- Connects a therapy glove's air hose to its table unit. Patients and helpers push it in and pull it out by hand, daily.
- Unit side: a round socket, 6.7 mm in bore and just over 10 mm deep. Datum is its mouth. A spring latch plate, 1.2 mm thick, drops in from the side, centred 2 mm behind the mouth.
- The seal is a standard 4 × 1.5 mm nitrile O-ring carried on this part.
- Hose side: 6 × 4 mm polyurethane tube.
- Air at -60 to +100 kPa, 120 kPa at most, 8 l/min; the pressure drop should be negligible.
- Indoors, wiped with cleaner.
- Volume: 20,000 a year.

It slides against a socket and a latch every day, so I choose acetal: it is slippery, tough and needs no grease. It is injection moulded.

The nose is 6.5 mm, 0.2 mm under the socket, and 10 mm long. A groove 1.4 mm wide and 5.2 mm in diameter, centred 2 mm from the grip's face, takes the latch. At 120 kPa the air pushes the plug out with only about 4 N.

The O-ring sits 6 mm from that face, in a groove 2 mm wide and 4.3 mm in diameter. The gap to the socket is 1.2 mm, so the slightly stretched ring is squeezed 17 %. This groove is turned after moulding, so that no parting line crosses the seal. It leaves 1 mm of wall.

The 9 mm grip, 10 mm long, gives fingers a hold and stops at the socket's mouth. Behind it a 4.6 mm barb holds the hose. The airway is never under about 2 mm: 42 m/s at 8 l/min, a velocity head near 1 kPa.

The part in build123d (millimetres):

```python
"""Hose plug. The O-ring's groove is turned, so that no parting line crosses it.

x runs from the hose end of the grip toward the nose; the socket's mouth is at x = 10.
"""

import math
from build123d import *

CORE_DRAFT = 0.6
TUBE_BORE = 4
BARB_D, BARB_L, AIRWAY = 4.6, 7, 2  # for 6 x 4 tube
PLUG_D, PLUG_GRIP, NOSE_D, NOSE_L = 9, 10, 6.5, 10  # the hose plug, 0.2 under its socket
GROOVE_D, GROOVE_W, GROOVE_AT = 4.3, 2, 16  # O-ring 4 x 1.5, squeezed 17 % in a 6.7 socket
LATCH_D, LATCH_W, LATCH_AT = 5.2, 1.4, 12  # the groove that the latch plate of the unit's quick coupling drops into


def barb(start, shank=TUBE_BORE + 0.2):
    """The outline (x, radius) of a tail for 6 x 4 tube."""
    return [(start, shank / 2), (start + BARB_L - 3, shank / 2), (start + BARB_L - 3, BARB_D / 2), (start + BARB_L, TUBE_BORE / 2 - 0.05)]


def backward(outline):
    return [(-x, r) for x, r in outline[::-1]]


def spun(outline):
    with BuildPart(mode=Mode.PRIVATE) as part:
        with BuildSketch():
            Polygon(*outline, align=None)
        revolve(axis=Axis.X)
    return part.part


def pin(d, mouth, end):
    """A drafted bore along x, d wide at its mouth."""
    return spun([(mouth, 0), (mouth, d / 2), (end, d / 2 - abs(end - mouth) * math.tan(math.radians(CORE_DRAFT))), (end, 0)])


def fitting(outline, bores):
    body = spun([(outline[0][0], 0), *outline, (outline[-1][0], 0)])
    with BuildPart() as part:
        add(body)
        add(bores, mode=Mode.SUBTRACT)
    return part.part


def hose_plug_bores():
    return [pin(AIRWAY + 0.4, PLUG_GRIP + NOSE_L, 0), pin(AIRWAY + 0.2, -BARB_L, 0)]


def hose_plug_moulding():
    end = PLUG_GRIP + NOSE_L
    latch = [(LATCH_AT + x * LATCH_W / 2, d / 2) for x, d in ((-1, NOSE_D), (-1, LATCH_D), (1, LATCH_D), (1, NOSE_D))]
    grip = [(0, PLUG_D / 2 - 0.8), (0.8, PLUG_D / 2), (PLUG_GRIP, PLUG_D / 2), (PLUG_GRIP, NOSE_D / 2)]
    return fitting(backward(barb(0)) + grip + latch + [(end - 0.6, NOSE_D / 2), (end, NOSE_D / 2 - 0.6)], hose_plug_bores())


moulding = hose_plug_moulding()
with BuildPart() as plug:
    add(moulding)
    with BuildSketch():
        with Locations((GROOVE_AT, GROOVE_D / 2)):
            Rectangle(GROOVE_W, NOSE_D, align=(Align.CENTER, Align.MIN))
    revolve(axis=Axis.X, mode=Mode.SUBTRACT)

result = plug.part
```
